I need the supports that hold a benchtop machine's deck above its sheet-metal tray. There are four per machine, so 1,200 a year.

Each stands upright between the tray's floor and the deck's underside, 151.5 mm apart. From above, an M8 screw comes through the deck and reaches 16.5 mm below its underside. From below, the M8 stud of a rubber foot comes through a 9 mm hole in the 1.5 mm tray and reaches 18.5 mm above the floor. Both are on the support's axis.

The machine with its work weighs up to 50 kg and may rock onto two feet, so allow 250 N on each. All four must be equally long, or the deck will be strained when it is screwed down. Dry indoor use.

The job is a fixed distance with a thread at each end, so I take 25 mm round bar in aluminium 6061-T6, saw it, face both ends to 151.5 mm and tap them. Facing sets the length that all four must share.

Strength doesn't decide the diameter. At the threaded ends the section is π/4 × (25² − 8²) = 441 mm², and 250 N puts 0.6 MPa on it. The seat matters more: the tray has a 9 mm hole, and a 25 mm end, less its 0.5 mm chamfer, leaves a ring 7.5 mm wide to clamp the thin sheet against the foot.

Both threads are 21 mm deep, with the drill two pitches deeper. The longer stud enters 18.5 mm, so it can't bottom before the sheet is tight. The ends are identical, so the post can't be fitted upside down. It is anodised.

The model, in OpenSCAD:

```openscad
// Post.

$fn = 96;

SHEET = 1.5;
DECK_Z = 180;
FLOOR_Z = 15;
DECK_T = 12;
POST_D = 25;
POST_H = DECK_Z - DECK_T - FLOOR_Z - SHEET;
POST_CHAMFER = 0.5;
POST_THREAD = [8, 21];  // diameter, depth
PITCH = 1.25;
eps = 0.01;

// A bore from z = 0 down to -depth.
module bore(d, depth) {
    translate([0, 0, -depth])
        cylinder(d = d, h = depth + eps);
}

// A tapped hole whose drill runs two pitches past the thread.
module blind_thread(d, depth) {
    bore(d, depth);
    bore(d - PITCH, depth + 2 * PITCH);
}

// A cylinder with both rims chamfered.
module chamfered_rod(d, h, c) {
    rotate_extrude()
        polygon([
            [0, 0],
            [d / 2 - c, 0],
            [d / 2, c],
            [d / 2, h - c],
            [d / 2 - c, h],
            [0, h]
        ]);
}

module post() {
    difference() {
        chamfered_rod(POST_D, POST_H, POST_CHAMFER);
        translate([0, 0, POST_H])
            blind_thread(POST_THREAD[0], POST_THREAD[1]);
        mirror([0, 0, 1])
            blind_thread(POST_THREAD[0], POST_THREAD[1]);
    }
}

post();
```
